- Covers the gears of a wing servo, carries its output bearing and two gear pins, and hangs the servo on its upper mounting points.
- Datum: joint face, 30 × 10 mm, centred; z runs up.
- Bearing: 9 × 2.5 mm at x = 8.275, from z = 5.05. It takes up to 296 N at a stall.
- Output gear below it: radius 4.37, z = 2 to 4.9. The shaft's spline ends at z = 11.5; at least 3.3 mm must stay free.
- Fixed pins: 1 mm at x = -2.7, up to z = 4.85, its gear ending at 1.97; 1.5 mm at x = 2.425, up to z = 7, its gear (radius 3.9) ending at 5.02.
- Two spigots from below: 3.16 mm wide, 3.2 mm high, x = ±12.9 to ±14.38.
- Four M1.6 screws at (±13.6, ±3.6), heads 2.5 × 1.1 mm.
- Mounting: 3 mm holes at x = ±18, z = 4.2, on seats 1 mm behind the mid plane, over pegs 1.7 mm high. Up to 125 N sideways and 36 N pull each.
- 4,000 a year.

A 9 mm bearing in a 10 mm case leaves 0.5 mm of wall, so this has to be a stiff metal part with accurate bores: 6061-T6, milled. The bearing enters from below through a 9.1 mm bore, which also gives the output gear its room, and seats under a 0.45 mm skin.

The gear room is 8.8 mm wide between 0.6 mm walls. Over the short pin a 3 mm rib comes down to z = 2. It takes 2.85 mm of the pin right above its gear; held only at the ceiling, the pin would stand free for 3 mm more. The long pin sits 1.95 mm deep, with 1 mm of metal up to the top face. Both holes are 0.01 mm under size for a press fit.

The lugs are 2 mm thick, so the pegs stay below the screw heads. They run the full 8 mm height: 36 N at 3 mm from the case bends them with only 20 MPa. Corner pockets 1.5 mm deep sink the screw heads.

CAD program (CadQuery, mm):

```python
"""Top case."""

import cadquery as cq

CASE_W, CASE_T, CASE_R = 30, 10, 0.7
LOWER_H, MIDDLE_H, TOP_H = 18.3, 9.2, 8
EDGE = 0.2  # chamfer round the top and the base
FINE_LEAD_IN = 0.15
BASE_Z = 6.3  # base of the case above the frame's lower edge
MIDDLE_Z = BASE_Z + LOWER_H
TOP_Z = MIDDLE_Z + MIDDLE_H
CASE_TOP = TOP_Z + TOP_H
LUG_T, LUG_OUT, LUG_HOLE, LUG_EDGE = 2, 6, 3, 0.1
SIDE_LUG_R = 1.2
MOUNT_SPAN = 36
MOUNT_Z = CASE_TOP - 3.8
CORNER, CORNER_DEPTH = 2.8, 1.5
SCREW_SPAN_X, SCREW_SPAN_Y = CASE_W - CORNER, CASE_T - CORNER
SCREW_CLEAR = 1.7
MOTOR_X = -6.75
WINDOW_H = 20
WINDOW_Z = BASE_Z + 4.5
MOTOR_TOP = WINDOW_Z + WINDOW_H
MODULE = (0.15, 0.15, 0.2, 0.25, 0.3)
PINION_TEETH = (12, 13, 13, 11, 11)
WHEEL_TEETH = (42, 55, 38, 30, 28)
FACE = (0.45, 0.5, 0.8, 1.6, 2.9)
WHEEL_GAP = 0.2
DECK, BOSS_H = 0.7, 0.15
CENTRES = [MODULE[k] * (PINION_TEETH[k] + WHEEL_TEETH[k]) / 2 for k in (0, 3, 3, 3, 4)]  # three meshes span the same two pins
PIN_A_X = MOTOR_X + CENTRES[0]
PIN_B_X = PIN_A_X + CENTRES[1]
OUTPUT_X = PIN_B_X + CENTRES[4]
LEVEL = [MOTOR_TOP + DECK + BOSS_H + WHEEL_GAP * k + sum(FACE[:k]) for k in range(5)]  # underside of each wheel
PIN_A_D, PIN_A_L, PIN_B_D, PIN_B_L = 1, 7.8, 1.5, 11.8
PIN_B_FLOOR = 1  # between the long pin's end and the top face; it holds the drill's point too
PIN_A_Z, PIN_B_Z = MOTOR_TOP + 0.05, CASE_TOP - PIN_B_FLOOR - PIN_B_L
PIN_SPARE = 0.4  # one hole of each pin is so much deeper, for the tolerance of its length
GRIP = 0.01
SHAFT_HOLE = 5.3
UPPER_BEARING = (5, 9, 2.5)
UPPER_GUIDE = UPPER_BEARING[1] + 0.1
TOP_SKIN = 0.45
RING, RELIEF = 0.45, 0.1  # face of a ring; recess that frees the inner ring
UPPER_BEARING_Z = CASE_TOP - TOP_SKIN - UPPER_BEARING[2]
GEAR_ROOM_R = 4.4
RIB_W, POCKET_R = 3, 2.1
NOSE_R, NOSE_X, NOSE_DEPTH = 1.6, 12.8, 3.5


def lug_plate(width, z0, z1, radius, holes):
    """A plate on the case's mid plane, with broken edges and chamfered holes at (x, z)."""
    drills = cq.Workplane("XZ").pushPoints(holes).circle(LUG_HOLE / 2).extrude(LUG_T, both=True)
    return (
        cq.Workplane("XZ", origin=(0, 0, (z0 + z1) / 2))
        .rect(width, z1 - z0)
        .extrude(LUG_T / 2, both=True)
        .edges("|Y")
        .fillet(radius)
        .cut(drills)
        .faces("|Y")
        .edges()
        .chamfer(LUG_EDGE)
    )


def from_below(z):
    return cq.Workplane(cq.Plane(origin=(0, 0, z), xDir=(1, 0, 0), normal=(0, 0, -1)))


rib_z, ceiling = LEVEL[4] - TOP_Z, UPPER_BEARING_Z - TOP_Z

# corner pockets for the screw heads
corners = (
    cq.Workplane("XY", origin=(0, 0, TOP_H - CORNER_DEPTH))
    .rarray(CASE_W, CASE_T, 2, 2)
    .rect(2 * CORNER, 2 * CORNER)
    .extrude(CORNER_DEPTH)
    .edges("|Z")
    .fillet(CORNER / 2)
)
case = (
    cq.Workplane("XY")
    .rect(CASE_W, CASE_T)
    .extrude(TOP_H)
    .edges("|Z")
    .fillet(CASE_R)
    .cut(corners)
    .faces(">Z")
    .edges()
    .chamfer(EDGE)
)
case = case.union(
    lug_plate(CASE_W + 2 * LUG_OUT, 0, TOP_H, SIDE_LUG_R, [(side * MOUNT_SPAN / 2, MOUNT_Z - TOP_Z) for side in (-1, 1)])
)

# gear room
gear_room = cq.Workplane("XY").slot2D(2 * (OUTPUT_X + GEAR_ROOM_R), 2 * GEAR_ROOM_R).extrude(rib_z)

# a nose at each end for the spigots
noses = (
    cq.Workplane("XY")
    .rarray(OUTPUT_X + NOSE_X, 1, 2, 1)
    .slot2D(NOSE_X - OUTPUT_X + 2 * NOSE_R, 2 * NOSE_R)
    .extrude(NOSE_DEPTH)
)

# deeper on both sides of the rib that carries the first pin
rib = cq.Workplane("XY", origin=(PIN_A_X, 0, 0)).rect(RIB_W, CASE_T).extrude(TOP_H)
rooms = (
    cq.Workplane("XY", origin=(0, 0, rib_z))
    .slot2D(2 * (OUTPUT_X + GEAR_ROOM_R), 2 * GEAR_ROOM_R)
    .extrude(ceiling - rib_z)
    .cut(rib)
    .edges("|Z")
    .edges(cq.selectors.BoxSelector((PIN_A_X - RIB_W, -CASE_T, 0), (PIN_A_X + RIB_W, CASE_T, TOP_H)))
    .fillet(POCKET_R)
)
case = case.cut(gear_room).cut(noses).cut(rooms)

# room of the output gear, which leads the upper bearing to its seat
case = (
    case.copyWorkplane(from_below(0))
    .pushPoints([(OUTPUT_X, 0)])
    .cskHole(UPPER_GUIDE, UPPER_GUIDE + 2 * FINE_LEAD_IN, 90, depth=ceiling)
)

# seat of the upper bearing
for diameter, depth in (
    (UPPER_BEARING[1], UPPER_BEARING[2]),
    (UPPER_BEARING[1] - 2 * RING, UPPER_BEARING[2] + RELIEF),
    (SHAFT_HOLE, None),
):
    case = case.copyWorkplane(from_below(ceiling)).pushPoints([(OUTPUT_X, 0)]).hole(diameter, depth)

# pin holes
case = (
    case.copyWorkplane(from_below(ceiling))
    .pushPoints([(PIN_B_X, 0)])
    .cskHole(PIN_B_D - GRIP, PIN_B_D + 2 * FINE_LEAD_IN, 90, depth=PIN_B_Z + PIN_B_L - UPPER_BEARING_Z)
    .copyWorkplane(from_below(rib_z))
    .pushPoints([(PIN_A_X, 0)])
    .cskHole(PIN_A_D - GRIP, PIN_A_D + 2 * FINE_LEAD_IN, 90, depth=PIN_A_Z + PIN_A_L + PIN_SPARE - LEVEL[4])
)

# screw holes
case = case.copyWorkplane(from_below(0)).rarray(SCREW_SPAN_X, SCREW_SPAN_Y, 2, 2).hole(SCREW_CLEAR)

result = case
```
